We need the cover for a bench heater's tubes. Users must see the tubes through it, open it with one gloved finger at 5 N or less, and find it still open when they let go.

Measure from the bench under the well's centre, x forward, z up, in mm. The deck it closes on is at z 160, from x -112 to 114 and y ±94.5. In front of it the housing's rim stands at z 171, from x 119 on. Tube tops reach z 191.2 within x ±92.6, y ±73.6. The hinge pin is 4 in diameter, along y at x -118, z 160. The deck's knuckles leave you two gaps, 35.1 wide, centred on y ±49. Four deck ribs, 2.4 thick at y ±45 and ±53, form the stop for 105° of opening. Their faces then lie in a plane 0.5 off the pin's axis and reach 9.5 below it.

A flat warning label, 48 x 86, goes on top. Air inside reaches 110 °C, and it is wiped with ethanol. Make 1,000 a year; tooling must stay cheap.

Clear, tough and fit for 110 °C air points to polycarbonate; acrylic softens near 100 °C. It is moulded with a 2.5 mm wall and 6° of draft, and polished.

The dome peaks at about z 219 and clears the corner tubes by some 14 mm. At about 0.23 kg, with its centre of mass about 112 mm ahead of the pin, it takes 0.23 x 9.81 x 112 / 232 = 1.1 N at the front tab. The tab is 33 mm wide and sits 27 mm above the deck, but only 187 - 171 = 16 mm above the housing's rim, over which the finger comes in. A fingertip in a thin laboratory glove fits; one in a thick heat glove does not. If users wear those, the tab must go up to z 196 before the lid is made, which leaves 25 mm.

Past about 70° the weight carries it open. Heels reaching 9.5 mm behind the pin then land on the ribs; a 5 N push at the tab makes about 150 N there.

Each lug, 34.5 mm wide, holds the pin in half grooves that open up and down in turn, which saves a slide. Four pips carry the rim 0.4 mm off the deck. The label lies in a flat recess.

The part in CadQuery (millimetres):

```python
"""Lid."""

import cadquery as cq
from math import cos, radians, tan

SIDES = (-1, 1)


def slope(angle):
    return tan(radians(angle))


DRAFT, SHUT_DRAFT = 0.6, 3.5  # on the recess under the tab; where steel shuts on steel
DECK_Z = 160
HINGE_X = -118
PIN_D = 4
KNUCKLE_R = 4.3
LUG_Y = 49
LUG_WIDE = 34.5
LUG_SLOT = 14
LUG_PLAY = 0.3
HEEL, HEEL_PAD, LUG_TOP = 9.5, (3, 0.5), 5
LUG_IN, LUG_OUT = LUG_Y - LUG_WIDE / 2, LUG_Y + LUG_WIDE / 2
LID_GROOVES = [(LUG_IN - LUG_PLAY, LUG_Y - LUG_SLOT / 2, -1), (LUG_Y - LUG_SLOT / 2, LUG_Y + LUG_SLOT / 2, 1), (LUG_Y + LUG_SLOT / 2, LUG_OUT + LUG_PLAY, -1)]
PIN_SEAT = PIN_D + 0.25
LID_T, LID_REAR, LID_FRONT, LID_HALF, LID_BOW, LID_CORNER, LID_DRAFT = 2.5, -113, 111.5, 92.5, 5, 19, 6
LID_TOP, DOME_R, LID_CROWN, LID_EDGE = 219.5, 480, 4, 9
LABEL = (48, 86)
LABEL_R = 8
LABEL_Z = 215
TAB_X, TAB_Z, TAB_WIDE, LUG_RIB_TOP = 117.5, 187, 33, 194
PIP_D, PIP_HIGH = 2, 0.4
PIPS = [(LID_REAR + LID_T / 2, side * 71) for side in SIDES] + [(82, side * (LID_HALF - LID_T / 2)) for side in SIDES]  # the lid rests on these
LID_Z = DECK_Z + PIP_HIGH


def bowed(rear, front, half, bow, corner):
    """A plan with a bowed front and round corners."""
    return (
        cq.Sketch()
        .segment((front - bow, half), (rear, half))
        .segment((rear, half), (rear, -half))
        .segment((rear, -half), (front - bow, -half))
        .arc((front - bow, -half), (front, 0), (front - bow, half))
        .assemble()
        .vertices()
        .fillet(corner)
    )


def pin_grooves(spans, d=PIN_SEAT):
    # room for the hinge pin: half grooves that open up (1) and down (-1) in turn, so that the mould needs no slide
    grooves = cq.Workplane()
    for y0, y1, way in spans:
        groove = (
            cq.Workplane("XZ", origin=(HINGE_X, y0 - 1, DECK_Z))
            .moveTo(-d / 2, 0)
            .threePointArc((0, -way * d / 2), (d / 2, 0))
            .lineTo(d / 2 + 0.1, way * 8)
            .lineTo(-d / 2 - 0.1, way * 8)
            .close()
            .extrude(-(y1 - y0 + 2))
        )
        ends = (
            cq.Workplane(cq.Plane((HINGE_X, (y0 + y1) / 2, DECK_Z - way * d), (1, 0, 0), (0, 0, way)))
            .rect(2 * d, y1 - y0 - 2 * d * slope(SHUT_DRAFT))
            .extrude(d + 9, taper=-SHUT_DRAFT)
        )
        grooves = grooves.union(groove.intersect(ends))
    return grooves.mirror("XZ", (0, 0, 0), union=True)


def lid_form(inset):
    """The lid's dome with its label recess, taken in by inset."""
    across = inset / cos(radians(LID_DRAFT))
    plan = bowed(LID_REAR + across, LID_FRONT - across, LID_HALF - across, LID_BOW, LID_CORNER - across)
    crown, edge = DOME_R - inset, DOME_R - inset - LID_CROWN
    barrel = (
        cq.Workplane("XY", origin=(0, 0, LID_TOP - DOME_R))
        .moveTo(0, -100)
        .lineTo(edge, -100)
        .threePointArc((crown, 0), (edge, 100))
        .lineTo(0, 100)
        .close()
        .revolve(180, (0, 0), (0, -1))
    )
    grow = 0.5 + 0.6 * inset
    label = cq.Sketch().rect(LABEL[0] + 2 * grow, LABEL[1] + 2 * grow).vertices().fillet(LABEL_R + grow)
    recess = cq.Workplane("XY", origin=(0, 0, LABEL_Z - inset)).placeSketch(label).extrude(10, taper=-30)
    return (
        cq.Workplane("XY", origin=(0, 0, LID_Z))
        .placeSketch(plan)
        .extrude(LID_TOP - DECK_Z + 5, taper=LID_DRAFT)
        .intersect(barrel)
        .faces(">Z")
        .edges()
        .fillet(LID_EDGE - inset)
        .cut(recess)
    )


def finger_recess(inset):
    # a flat under the tab, where the mould's core comes up outside the wall
    x = LID_FRONT - (TAB_Z - DECK_Z) * slope(LID_DRAFT) - 0.4 - inset
    lean, flare = ((TAB_Z - DECK_Z) * slope(angle) for angle in (DRAFT, SHUT_DRAFT))
    if inset:
        sections = ((DECK_Z, lean, inset + flare - lean), (TAB_Z + inset, 0, inset + flare))
    else:
        sections = ((DECK_Z, -lean, flare), (TAB_Z, 0, 0))
    wires = [
        cq.Workplane("XY", origin=(x + 6, 0, z)).rect(12 - 2 * back, TAB_WIDE + 2 * side).val()
        for z, back, side in sections
    ]
    return cq.Workplane(obj=cq.Solid.makeLoft(wires))


def make_lug():
    reach = LID_REAR - HINGE_X + 1.5
    pad, drop = HEEL_PAD
    hinge = cq.Workplane("XZ", origin=(HINGE_X, LUG_Y, DECK_Z))
    heel = (
        hinge.polyline([(-HEEL, -drop), (pad - HEEL, -drop), (pad + drop - HEEL, 0), (reach, 0), (reach, LUG_TOP), (-3, LUG_TOP), (0.1 - HEEL, 2.4)])
        .close()
        .extrude(LUG_WIDE / 2, both=True)
    )
    knuckle = (
        cq.Workplane("XZ", origin=(HINGE_X, LUG_Y, DECK_Z))
        .circle(KNUCKLE_R)
        .extrude(LUG_WIDE / 2, both=True)
    )
    lug = knuckle.union(heel)
    for y in (LUG_IN + 1.3, LUG_OUT - 1.3):
        wires = [
            cq.Workplane("XY", origin=(LID_REAR + 1.2 + (z - DECK_Z) * slope(LID_DRAFT) - long / 2, y, z)).rect(long, thick).val()
            for z, long, thick in ((DECK_Z + 3, 9, 2.4), (LUG_RIB_TOP, 1, 1.6))
        ]
        lug = lug.union(cq.Workplane(obj=cq.Solid.makeLoft(wires)))
    return lug.mirror("XZ", (0, 0, 0), union=True)


def make_lid():
    tab = (
        cq.Workplane("XY", origin=(TAB_X - 10.5 / 2, 0, TAB_Z))
        .rect(10.5, TAB_WIDE)
        .extrude(LID_T)
        .edges("|Z and >X")
        .fillet(3)
    )
    lid = (
        lid_form(0)
        .cut(lid_form(LID_T).cut(finger_recess(LID_T + 0.2)))
        .cut(finger_recess(0))
        .union(tab)
        .union(make_lug())
    )
    for x, y in PIPS:
        pip = cq.Solid.makeCone(PIP_D / 2 - 0.2, PIP_D / 2, PIP_HIGH, cq.Vector(x, y, DECK_Z))
        lid = lid.union(cq.Workplane(obj=pip))
    return lid.cut(pin_grooves(LID_GROOVES))


result = make_lid()
```
